Background: a pallet stacker rests on two legs that run under its forks. This part is the outer length of one leg, between a solid root and the wheel bogie.

- Datum: the joint with the root, on the leg's axis, 50 above the floor. The root is 120 wide and 60 high with corners of 10. A spigot 98 x 43 with square corners stands 20 out of it.
- The bogie pivots at x = 470, 7.5 below the axis, in two cheeks 12 thick. Their outer faces are 120 apart, and they start at x = 242.
- The bogie's tail reaches back to x = 356. It needs stops 22 above and below the axis, between the cheeks.
- Load: 8.3 kN upward at the pivot, of which 6.3 come from the pallet.
- Lowered forks leave a width of 128 and a height of 33 above the axis. Keep 15 off the floor.
- Two per truck, 120 a year.

The bogie's tail has to move inside the leg, and the root brings a spigot, so a hollow section suits both ends. I saw 362 mm from S355 section 120 x 60 with 8 mm walls. It continues the root's outline, which lets the butt weld be dressed flush.

At the joint the moment is 8.3 kN x 470 mm = 3.9 kN m. With a section modulus of 45,000 mm³ the stress is 87 MPa. Of this, 66 come and go with every pallet, which is modest enough for a welded joint. The walls leave 44 inside, so their inner faces are the bogie's stops at ±22, with no added pieces. Rolled section with this wall has inner corners with a radius of about 8. Left so, they would foul the spigot's square corners by 1 mm, and the bogie's plates, which run close inside the cheeks, would meet them about 1 mm before ±22. So the inner corners are ground out to a radius of 2 before welding, over the first 22 mm and the last 10 mm.

Over the last 120 mm each side is milled away 12 deep. The cheeks lie in these notches, flush with the leg, and are welded along the whole lap. The leg stays 120 wide, with 4 to spare on each side under the forks.

CAD program (CadQuery, mm):

```python
"""Leg. Its end is notched at both sides, where the cheeks lap it."""

import cadquery as cq

LEG_W = 120
LEG_H = 60
LEG_WALL = 8
LEG_END = 1462
LEG_LAP = 120
LEG_R = LEG_WALL + 2
ROLLED_R = 8  # inner corners of the section as bought
GROUND = (22, 10)  # lengths at root and bogie where they are ground out to 2, for the spigot and the bogie's plates
LEG_JOINT = 1100
LEG_CHEEK_T = 12
SIDES = (-1, 1)


def rounded_bar(width, height, radius, start, reach):
    return (
        cq.Workplane("YZ", origin=(start, 0, 0))
        .rect(width, height)
        .extrude(reach)
        .edges("|X")
        .fillet(radius)
    )


length = LEG_END - LEG_JOINT
bore_w = LEG_W - 2 * LEG_WALL
bore_h = LEG_H - 2 * LEG_WALL

tube = rounded_bar(LEG_W, LEG_H, LEG_R, 0, length).cut(
    rounded_bar(bore_w, bore_h, ROLLED_R, 0, length)
)
for start, reach in ((0, GROUND[0]), (length - GROUND[1], GROUND[1])):
    tube = tube.cut(rounded_bar(bore_w, bore_h, LEG_R - LEG_WALL, start, reach))
for side in SIDES:
    tube = tube.cut(
        cq.Workplane("XY")
        .box(LEG_LAP, LEG_CHEEK_T, LEG_H)
        .translate((length - LEG_LAP / 2, side * (LEG_W - LEG_CHEEK_T) / 2, 0))
    )

result = tube
```
